- Upper bearing and back-up seal of a butterfly valve's stem; it turns 90° with the stem in the plastic body's neck.
- Heights from the pipe axis.
- Neck: 35 mm bore at +86.5, widening 0.6° a side to a chamfered mouth at +161.5.
- Rubber collar in the neck: top at +90, with a 27.2 mm hole to be stretched by 0.4 mm a side.
- Stem: 20 mm square, 4 mm corner radii. It carries an O-ring at +140, 2.5 mm cord in a groove 1.5 mm deep, to be sealed here.
- Two O-rings, 29 mm bore and 3.55 mm cord, seal against the neck.
- A 30 mm circlip on the stem lies on top, at +157.
- Load: 9 kN sideways from the shut valve, entering close to the pipe.
- Greased; 0 to 60 °C; 5,000 a year.

The bush is of acetal, which slides well on the body's plastic and can be moulded with all its grooves in a split cavity. On 35 mm it grows by about 0.07 mm in water and 0.15 mm from 20 to 60 °C, together 0.22 mm, and the neck leaves 0.3 mm on the diameter. Nylon 6 moulds the same way but swells too much for this fit: it grows by about 0.4 mm in damp air (1.2%) and 0.7 mm when a leak soaks it (2%). The bush would bind and the valve turn hard or jam.

The square hole needs draft, but a drafted seat would carry the stem on an edge. It is therefore parallel, at 20.2 mm, only from +88 to +100, near the load, and opens toward both ends. At the stem's O-ring it has grown to 21 mm, which still squeezes the cord by 19%. The top has a 20° lead-in for that ring.

Outside, two collars follow the neck's taper with 0.15 mm of play. Each has an O-ring groove 2.77 mm deep from the neck's wall, a squeeze of 22%. The 28 mm nose stretches the rubber collar.

Between the collars a solid barrel would sink. Four flats leave about 2 mm of wall round the square, and lobes 12 mm wide on its corners still bear in the neck. Seven grooves core the lobes and hold grease.

CAD program (FreeCAD, mm):

```python
"""Bush, of acetal: nylon would swell tight in the neck."""

import FreeCAD as App
import Part
from FreeCAD import Vector
from math import radians, sqrt, tan

DRAFT, CORE_DRAFT = 1, 0.6
PLAY = 0.2
LEAD_ANGLE, LEAD_L = 20, 2.5  # lead-in for O-rings, ISO 3601-2
LEAD_W = LEAD_L * tan(radians(LEAD_ANGLE))
SLOPE = tan(radians(CORE_DRAFT))
BODY_BORE = 168
NECK_BORE = 35
NECK_D = 42
BORE_LAND = BODY_BORE / 2 + LEAD_L
COLLAR_Z = 90
STEM_W = 20
STEM_R = 4
SEAT_W = STEM_W + PLAY  # its moulded seat in the bush
BUSH_TOP, BUSH_FOOT, BUSH_NOSE_D, BUSH_WAIST, WAIST_Z = 157, 74, 28, 25, (102, 147)
BUSH_SEAT = (88, 100)  # the parallel length of its bore, which takes the stem's side load
BUSH_PLAY, BUSH_LOBE_W = 0.15, 12  # four lobes on the waist's corners bear in the neck
LOBE_GROOVES, LOBE_PITCH, LOBE_GROOVE_W, LOBE_ROOT = 7, 7.2, 2.2, 29  # grooves that core the lobes and hold grease
BUSH_RING = (29, 3.55)
GLAND_H, GLAND_W = 0.78, 1.25
BUSH_RING_Z = ((COLLAR_Z + WAIST_Z[0]) / 2, (BUSH_TOP + WAIST_Z[1]) / 2)

ORIGIN, X_AXIS, Y_AXIS, Z_AXIS = Vector(0, 0, 0), Vector(1, 0, 0), Vector(0, 1, 0), Vector(0, 0, 1)


def mirrored(half):
    """The whole outline of a shape that is symmetric about its first axis."""
    return [(u, -v) for u, v in half] + half[::-1]


def bore_r(d, z):
    """Radius of a drafted stem bore at this distance from the pipe's axis."""
    return d / 2 + (z - BORE_LAND) * SLOPE


def polygon(points):
    """A flat face with these corners."""
    return Part.Face(Part.makePolygon(points + points[:1]))


def turned(outline, z=0):
    """An outline of (radius, height) points, revolved about the bush's axis."""
    solid = polygon([Vector(r, 0, z + h) for r, h in outline]).revolve(ORIGIN, Z_AXIS, 360)
    return solid.rotated(ORIGIN, Z_AXIS, 45)  # keeps the seam between the lobes


def rounded_square(width, radius, z):
    """Outline of a square with rounded corners, at this height."""
    c = width / 2 - radius
    arcs = [
        Part.makeCircle(radius, Vector(x, y, z), Z_AXIS, 90 * i, 90 * (i + 1))
        for i, (x, y) in enumerate([(c, c), (-c, c), (-c, -c), (c, -c)])
    ]
    edges = []
    for arc, following in zip(arcs, arcs[1:] + arcs[:1]):
        edges += [arc, Part.makeLine(arc.Vertexes[-1].Point, following.Vertexes[0].Point)]
    return Part.Wire(edges)


cord, nose = BUSH_RING[1], BUSH_NOSE_D / 2
bush = turned([
    (0, BUSH_FOOT), (nose - LEAD_W, BUSH_FOOT), (nose, BUSH_FOOT + LEAD_L), (nose + (COLLAR_Z - BUSH_FOOT) * SLOPE, COLLAR_Z - PLAY),
    *[(bore_r(NECK_BORE, z) - BUSH_PLAY, z) for z in (COLLAR_Z, BUSH_TOP)], (0, BUSH_TOP),
])
for z in BUSH_RING_Z:
    r = bore_r(NECK_BORE, z)
    bush = bush.cut(turned(mirrored([(r - GLAND_H * cord, GLAND_W * cord / 2), (r, GLAND_W * cord / 2 + PLAY)]), z))
for i in range(LOBE_GROOVES):
    z = sum(WAIST_Z) / 2 + (i - (LOBE_GROOVES - 1) / 2) * LOBE_PITCH
    bush = bush.cut(turned(mirrored([(LOBE_ROOT / 2, LOBE_GROOVE_W / 2 - PLAY), (NECK_D / 2, LOBE_GROOVE_W / 2)]), z))

# four flats make the waist; the lobes between them bear in the neck
lobe, flat_end = BUSH_LOBE_W / 2, BUSH_WAIST / sqrt(2) - BUSH_LOBE_W / 2
flats = polygon([
    Vector(x, y, WAIST_Z[0])
    for x, y in [(flat_end, lobe), (NECK_BORE, lobe - 0.5), (lobe, NECK_BORE), (lobe, flat_end)]
]).extrude(Vector(0, 0, WAIST_Z[1] - WAIST_Z[0]))
flats = flats.fuse(flats.mirror(ORIGIN, Y_AXIS))
flats = flats.fuse(flats.mirror(ORIGIN, X_AXIS))
reach = NECK_D / 2
rise = reach * tan(radians(DRAFT))
drafted = polygon([
    Vector(x, -reach, z)
    for x, z in [
        (-reach, WAIST_Z[0]), (0, WAIST_Z[0] + rise), (reach, WAIST_Z[0]),
        (reach, WAIST_Z[1]), (0, WAIST_Z[1] - rise), (-reach, WAIST_Z[1]),
    ]
]).extrude(Vector(0, 2 * reach, 0))
bush = bush.cut(flats.common(drafted))

low, high = BUSH_SEAT  # square bore: the seat, a drafted length to each end, and the O-ring's lead-in
for start, end, start_grow, end_grow in (
    (low, high, 0, 0),
    (BUSH_FOOT, low, (low - BUSH_FOOT) * SLOPE, 0),
    (high, BUSH_TOP, 0, (BUSH_TOP - high) * SLOPE),
    (BUSH_TOP - LEAD_L - 1, BUSH_TOP, 0, (LEAD_L + 1) * tan(radians(LEAD_ANGLE))),
):
    squares = [
        rounded_square(SEAT_W + 2 * grow, STEM_R + PLAY / 2 + grow, z)
        for z, grow in ((start, start_grow), (end, end_grow))
    ]
    bush = bush.cut(Part.makeLoft(squares, True, True).rotated(ORIGIN, Z_AXIS, 45))

result = bush
Part.show(result)
```
